Inside a robot's wrist, a pinion drives the hollow input shaft of the tool's reducer. Design the wheel on that shaft.

The pinion has 25 teeth of module 0.8, 20° pressure angle, and a face 6 mm wide. Its axis is parallel, 22 mm from the shaft's, and the wheel has to turn 1.2 times slower. The shaft's end is 17 mm in diameter over a length of 6.5 mm, up to a shoulder of 18 mm; it is bored 14 mm for a tube. The housing leaves a room 30 mm across round the wheel. It transmits 0.5 N m at peak, in both directions, and turns at up to 6,700 rpm in grease. Play shows up at the tool, so the teeth must run true to the shaft. We build 1,500 wrists a year.

The ratio gives 25 x 1.2 = 30 teeth, and 0.8 x (25 + 30) / 2 = 22 mm confirms the centre distance. The tip circle is 25.6 mm, well inside the 30 mm room.

A key or set screw would cut into a thin-walled shaft and push the wheel off centre. I press it on instead, with a bore 0.05 mm under the shaft. The wheel is 6 mm wide, to match the pinion and fit the 6.5 mm seat. Between bore and tooth root there remain 2.5 mm of rim.

The tooth force is small, 0.5 N m / 12 mm = 42 N, but the speed is high and the load reverses, so wear decides the material: 42CrMo4, turned, hobbed and hardened. Hardening distorts a thin ring, so the bore is ground afterwards. The teeth are cut 0.04 mm thin for running play.

The model, in build123d:

```python
"""J6 gear wheel."""

import math
from collections import namedtuple
from functools import cache
from build123d import *

WAYS = {"+x": (1, 0, 0), "-x": (-1, 0, 0), "+y": (0, 1, 0), "-y": (0, -1, 0), "+z": (0, 0, 1), "-z": (0, 0, -1)}
LEAD = 0.4
PITCH = {3: 0.5, 4: 0.7, 5: 0.8, 6: 1, 12: 1}


def polar(r, angle, centre=(0, 0)):
    return centre[0] + r * math.cos(math.radians(angle)), centre[1] + r * math.sin(math.radians(angle))


def oblong(u0, u1, v0, v1, r):
    """The corner circles of a rounded rectangle."""
    return [(u0 + r, v0 + r, r), (u1 - r, v0 + r, r), (u1 - r, v1 - r, r), (u0 + r, v1 - r, r)]


Reducer = namedtuple("Reducer", "kind ratio rated peak od ft pcd n m fixing body depth nose outz outd opcd on om shaft bore ind end ipcd grams")
R6 = Reducer("hollow wrist unit 14", 50, 5.4, 18, 84, 17, 77, 12, 3, "sunk", 54, 7, 0, 18, 62, 54, 6, 3, 18, 14, 17, 16.5, 0, (360, 200, 22))
GEAR_MODULE = 0.8
WHEEL_TEETH = 30
GEAR_WIDTH = 6
BACKLASH = 0.04
PRESS = 0.05


def level(axis, height):
    """The plane across an axis. Its two coordinates are (y, z), (x, z) or (x, y)."""
    return {"x": Plane.YZ.offset(height), "y": Plane.XZ.offset(-height), "z": Plane.XY.offset(height)}[axis[-1]]


def frame(way, height, point=(0, 0), x=None):
    """A place on that plane whose z looks along way."""
    return Location(Plane(level(way, height).from_local_coords(point), WAYS.get(x, x) or level(way, 0).x_dir, WAYS[way]))


def tangent(first, second, inset=0):
    """The ends of the straight from one circle (u, v, r) to the next."""
    (a, ra), (b, rb) = [(Vector(u, v), r - inset) for u, v, r in (first, second)]
    heading = math.atan2((b - a).Y, (b - a).X) + math.asin((ra - rb) / (b - a).length)
    out = Vector(math.sin(heading), -math.cos(heading))
    return a + out * ra, b + out * rb


def outline(circles, inset=0):
    """A closed run of arcs and tangents, anticlockwise round circles (u, v, r)."""
    runs = [tangent(a, b, inset) for a, b in zip(circles, circles[1:] + circles[:1])]
    edges = []
    for (p, q), (following, _) in zip(runs, runs[1:] + runs[:1]):
        edges += [Edge.make_line(p, q), Edge.make_tangent_arc(q, q - p, following)]
    return Wire(edges)


def prism(axis, h0, h1, circles, inset=0):
    return Solid.extrude(level(axis, h0) * Face(outline(circles, inset)), Vector(WAYS["+" + axis]) * (h1 - h0))


DRILL_POINT = math.tan(math.radians(20)) / 2  # length of a 140 degree point, in diameters
TAP_RUNOUT, REAM_RUNOUT, REAM_STOCK = 2, 1, 0.2  # pitches under a thread; mm under a reamer; mm left for it


@cache
def hole_shape(kind, d, depth):
    r = d / 2
    if kind in ("tap", "ream"):
        core, past = (d - PITCH[d], TAP_RUNOUT * PITCH[d]) if kind == "tap" else (d - REAM_STOCK, REAM_RUNOUT)
        side = [(r, 0), (r, -depth), (core / 2, -depth), (core / 2, -depth - past), (0, -depth - past - core * DRILL_POINT)]
    elif kind == "seat":
        side = [(r + LEAD, 0), (r, -LEAD), (r, -depth), (0, -depth)]
    elif kind == "lead":
        side = [(r + LEAD, 0), (r + LEAD - depth, -depth), (0, -depth)]
    else:
        side = [(r, 0), (r, -depth), (0, -depth - d * DRILL_POINT * (kind == "drill"))]
    return revolved([(0, 0), *side])


def revolved(profile):
    """A body turned about z from (radius, z) corners."""
    return Solid.revolve(Face(Wire.make_polygon([(r, 0, z) for r, z in profile])), 360, Axis.Z)


def removed(cut):
    """The metal that one feature takes away."""
    axis, depth = cut.way[1], abs(cut.top - cut.bottom)
    if cut.kind == "face":
        (u0, v0), (u1, v1) = cut.points
        return [prism(axis, cut.top, cut.bottom, oblong(u0, u1, v0, v1, 0.5))]
    if cut.kind in ("slot", "guide"):
        return [prism(axis, cut.top, cut.bottom, [(*a, cut.d / 2), (*b, cut.d / 2)]) for a, b in zip(cut.points[::2], cut.points[1::2])]
    if cut.kind == "groove":
        with BuildSketch(level(axis, cut.top)) as path:
            SlotArc(Edge.make_three_point_arc(*cut.points), cut.d)
        return [Solid.extrude(path.sketch.face(), Vector(WAYS[cut.way]) * -depth)]
    if cut.kind == "ring":
        mean = math.dist(*cut.points)
        return [frame(cut.way, cut.bottom) * ring(mean - cut.d, mean + cut.d, depth)]
    return [frame(cut.way, cut.top, p) * hole_shape(cut.kind, cut.d, depth) for p in cut.points]


def machined(blank, cuts):
    with BuildPart() as piece:
        add(blank)
        for cut in cuts:
            add(removed(cut), mode=Mode.SUBTRACT, clean=False)
    return piece.part


Turned = namedtuple("Turned", "outside inside cuts nose", defaults=((), (), ()))
J6_WHEEL = Turned([(GEAR_MODULE * (WHEEL_TEETH + 2), 0, GEAR_WIDTH)], [(R6.ind - PRESS, 0, GEAR_WIDTH)])


def stepped(steps, side, nose=()):
    """The corners of a turned outside (side 1) or bore (side -1), with its edges broken."""
    corners = []
    for k, (d, z0, z1, *wide) in enumerate(steps):
        r, (before, after) = d / 2, wide or [min(LEAD, (z1 - z0) / 4)] * 2
        open_before = k == 0 or side * (d - steps[k - 1][0]) > 0
        open_after = k == len(steps) - 1 or side * (d - steps[k + 1][0]) > 0
        corners += [(r - side * before, z0), (r, z0 + before)] if open_before else [(r, z0)]
        corners += [(r, z1 - after), (r - side * after, z1)] if open_after else [(r, z1)]
    return [*nose, *corners[2:]] if nose else corners


def turned(form):
    outside = stepped(form.outside, 1, form.nose)
    inside = stepped(form.inside, -1) or [(0, outside[0][1]), (0, outside[-1][1])]
    with BuildPart() as blank:
        with BuildSketch(Plane.XZ):
            Polygon(*outside, *inside[::-1], align=None)
        revolve(axis=Axis.Z)
    return machined(blank.part, form.cuts)


def flank(module, teeth):
    """(radius, half the tooth's angle) from root to tip of a 20 degree involute."""
    r = module * teeth / 2
    base = r * math.cos(math.radians(20))

    def involute(radius):
        angle = math.acos(min(base / radius, 1))
        return math.tan(angle) - angle

    half = (math.pi * module / 2 - BACKLASH) / (2 * r) + involute(r)
    return [(r + module * k, math.degrees(half - involute(r + module * k))) for k in (-1.25, -0.8, -0.3, 0.3, 1)]


def ring(inner, outer, width):
    with BuildPart() as piece:
        with BuildSketch():
            Circle(outer / 2)
            Circle(inner / 2, mode=Mode.SUBTRACT)
        extrude(amount=width)
    return piece.part


form = J6_WHEEL
teeth = WHEEL_TEETH
z = 0

side, edges = flank(GEAR_MODULE, teeth), []
for k in range(teeth):
    turn = 360 * k / teeth
    rise, fall = [Vector(polar(r, turn - a)) for r, a in side], [Vector(polar(r, turn + a)) for r, a in side[::-1]]
    crest = Vector(polar(side[-1][0] + 0.3, turn))
    edges += [Edge.make_spline(rise), Edge.make_line(rise[-1], crest), Edge.make_line(crest, fall[0]), Edge.make_spline(fall),
              Edge.make_line(fall[-1], polar(side[0][0], turn + 360 / teeth - side[0][1]))]
with BuildPart() as gear:
    add(turned(form))
    with BuildSketch(Plane.XY.offset(z)):
        Circle(side[-1][0] + 2)
        add(Face(Wire(edges)), mode=Mode.SUBTRACT)
    extrude(amount=GEAR_WIDTH, mode=Mode.SUBTRACT)

result = gear.part
```
